A trimmer's guard disc, of 2.5 mm sheet, hangs on an M12 cross bolt through the end of a sloping arm, and two of these pieces, one on each side of the arm, join bolt and disc. The arm is 30 mm wide and 40 mm deep, falls outwards at 31 degrees and ends 13 mm past the bolt; the bolt's axis is 28 mm above the disc, and a motor stands on the disc from 40 mm beyond the bolt. When the swinging arm hits its stop, the disc pushes sideways with 0.8 kN at 111 mm beyond the bolt, and 400 pieces are needed a year.

The stop is the worst moment, because the disc tries to twist off the arm's end. Two plates 35 mm apart take that twist as a pair of forces along the arm: 0.8 kN × 111 / 35 = 2.5 kN each.

Each is a flat 5 mm S235 plate, laser-cut and welded upright on the disc. The foot is 58 mm long, which spreads the load over the thin sheet. It reaches 32 mm inwards but only 26 mm outwards, so 14 mm stays free before the motor.

At the foot, the forces along the arm give about 25 MPa and the sideways push about 46 MPa, well inside the steel's 235. The sides taper to a rounded head round the 13 mm bolt hole. The hole's 28 mm height keeps the arm's lower corner 4 mm off the disc.

The model, in build123d:

```python
"""Disc lug."""

import math
from build123d import *

TRIM_T = 5
WRIST = (417, 207)
DISC_TOP = 179
CLEAR = {3: 3.4, 4: 4.5, 6: 6.6, 8: 9, 10: 11, 12: 13, 14: 15}
CUT = Mode.SUBTRACT


def polar(r, angle, centre=(0, 0)):
    return centre[0] + r * math.cos(math.radians(angle)), centre[1] + r * math.sin(math.radians(angle))


def heading(a, b):
    return math.degrees(math.atan2(b[1] - a[1], b[0] - a[0]))


def turn_at(a, b, c):
    return (heading(b, c) - heading(a, b) + 180) % 360 - 180


def outline(corners):
    """A face through corners (x, y), or (x, y, radius) where one is rounded."""
    runs, edges = [], []
    for a, b, c in zip([corners[-1], *corners], corners, [*corners[1:], corners[0]]):
        turn, r = turn_at(a, b, c), b[2] if len(b) > 2 else 0
        back = r * math.tan(math.radians(abs(turn) / 2))
        bulge = r / math.cos(math.radians(turn / 2)) - r
        runs.append((polar(-back, heading(a, b), b), polar(bulge, heading(a, b) + turn / 2 + math.copysign(90, turn), b), polar(back, heading(b, c), b)))
    for run, following in zip(runs, [*runs[1:], runs[0]]):
        if math.dist(run[0], run[2]) > 1e-6:
            edges.append(Edge.make_three_point_arc(*run))
        if math.dist(run[2], following[0]) > 1e-6:
            edges.append(Edge.make_line(run[2], following[0]))
    face = Face(Wire(edges))
    return face if face.normal_at().Z > 0 else -face


reach = WRIST[1] - DISC_TOP
with BuildPart() as lug:
    with BuildSketch():
        add(outline([(-32, -reach), (26, -reach), (16, 17, 15), (-16, 17, 15)]))
        Circle(CLEAR[12] / 2, mode=CUT)
    extrude(amount=TRIM_T)

result = lug.part
```
